This piece closes one end of a long bar tray, and passes half the tray's weight to whatever carries it.

Datum: middle of the tray's lower edge.

- It meets a folded pan of 2 mm sheet, 770 mm wide and 180 mm high.
- Four 35 mm square tubes run along the pan's outside, centred at ±402.5 mm, 17.5 and 162.5 mm up. Their ends are closed by this piece.
- A lifting lip 500 mm long joins its outer face at the top edge, centred. The lip is loaded 46 mm out from that face.
- When stored, the tray stands on the lower edge.
- Load: 8.5 kN, on the lip or on the lower edge.
- Width up to 850 mm; indoor use; 384 a year.

The end has to cover pan and tubes, which makes it 840 × 180 mm. A flat laser-cut plate does that, with its corners rounded to 3 mm.

The lip sets the thickness. 8.5 kN at 46 mm bends the plate with 0.39 kN m. Spread over the lip's 500 mm, that is about 73 N/mm² in 8 mm plate. S355 leaves a margin for loads that lie to one side. In its own plane the plate is deep, and carrying the load from the lip out to the walls adds only about 26 N/mm².

Each tube is shut when the plate is welded on, so a 12 mm hole at each tube's centre lets the hot air out.

The model, in FreeCAD:

```python
"""Shallow tray end."""

import FreeCAD as App
import Part
from FreeCAD import Vector

SIDES = (-1, 1)  # left, right
TRAY_W = 840
SHALLOW_H = 180
TRAY_RAIL = 35  # square
TRAY_END_T = 8
VENT_D = 12  # in a tray's end, at each rail


def grid(size):
    return [(i * size[0] / 2, j * size[1] / 2) for i in SIDES for j in SIDES]


def through(points, d, thickness):
    """Drilled holes in a plate that lies about z = 0."""
    return [Part.makeCylinder(d / 2, thickness, Vector(x, y, -thickness / 2)) for x, y in points]


def plate(length, width, thickness, corner, holes, centre=(0, 0)):
    """A rectangular plate about z = 0."""
    x, y = centre
    part = Part.makeBox(length, width, thickness, Vector(x - length / 2, y - width / 2, -thickness / 2))
    upright = [e for e in part.Edges if e.BoundBox.ZLength > thickness / 2]
    return part.makeFillet(corner, upright).cut(holes)


TRAY_RAIL_X = (TRAY_W - TRAY_RAIL) / 2
height = SHALLOW_H

vents = [(x, height / 2 + z) for x, z in grid((2 * TRAY_RAIL_X, height - TRAY_RAIL))]

result = plate(TRAY_W, height, TRAY_END_T, 3, through(vents, VENT_D, TRAY_END_T), (0, height / 2))
Part.show(result)
```
